Two supports hold a ball magazine above the deck of a small off-road robot. They are identical, so 50 are needed a year.

Take the deck's top as datum. The deck is 3 mm sheet with two M4 clearance holes, 26 mm apart fore and aft. Directly above them, at 39 mm, is the flat foot of the magazine, 18 mm wide, with an M4 thread 9 mm deep over each hole.

The magazine weighs 0.69 kg. Its axis is 77 mm above the deck, and its long body, 0.56 kg, is centred about 133 mm behind the midpoint of the holes. Design for 1 g sideways on top of that weight. The supports must not let the magazine rock, and a single screw from below should hold each one.

Each support is a spacer 39 mm long with a 4.5 mm bore, through which an M4 screw passes from under the deck into the magazine.

Fore and aft the two share the work: 5.5 N × 133 mm over 26 mm is 28 N, pulling on the front one and pushing on the rear one. Sideways the overhang also twists the pair, so the rear one takes 28 + 3.4 = 31 N at its top. Over 39 mm that is 1.2 N m at the deck, and the magazine's height adds 0.13 N m. A foot 18 mm across tips about its edge, 9 mm from the screw, so about 150 N of screw pull holds it, which any tightened M4 exceeds.

Above the foot, 4 mm thick, a cone leads to a 12 mm body, which fits within the magazine's 18 mm foot. All of it is round, so it is turned from 6061-T6 bar, drilled and parted off in one chucking.

The model, in build123d:

```python
"""Magazine stand."""

from build123d import *

STAND_H = 39


def outline(points, plane=Plane.XY):
    """A closed sketch through points (u, v), or (u, v, r) where the corner is rounded."""
    with BuildSketch(plane) as sketch:
        with BuildLine():
            Polyline(*[p[:2] for p in points], close=True)
        make_face()
        for p in points:
            if len(p) > 2:
                fillet(sketch.vertices().sort_by_distance((p[0], p[1], 0))[0], p[2])
    return sketch.sketch


def turned(profile, mode=Mode.ADD):
    """Revolves points (radius, z) about z."""
    revolve(outline(profile, Plane.XZ), Axis.Z, mode=mode)


with BuildPart() as stand:
    turned([(2.25, 0), (9, 0), (9, 4), (6, 8), (6, STAND_H), (2.25, STAND_H)])

result = stand.part
```
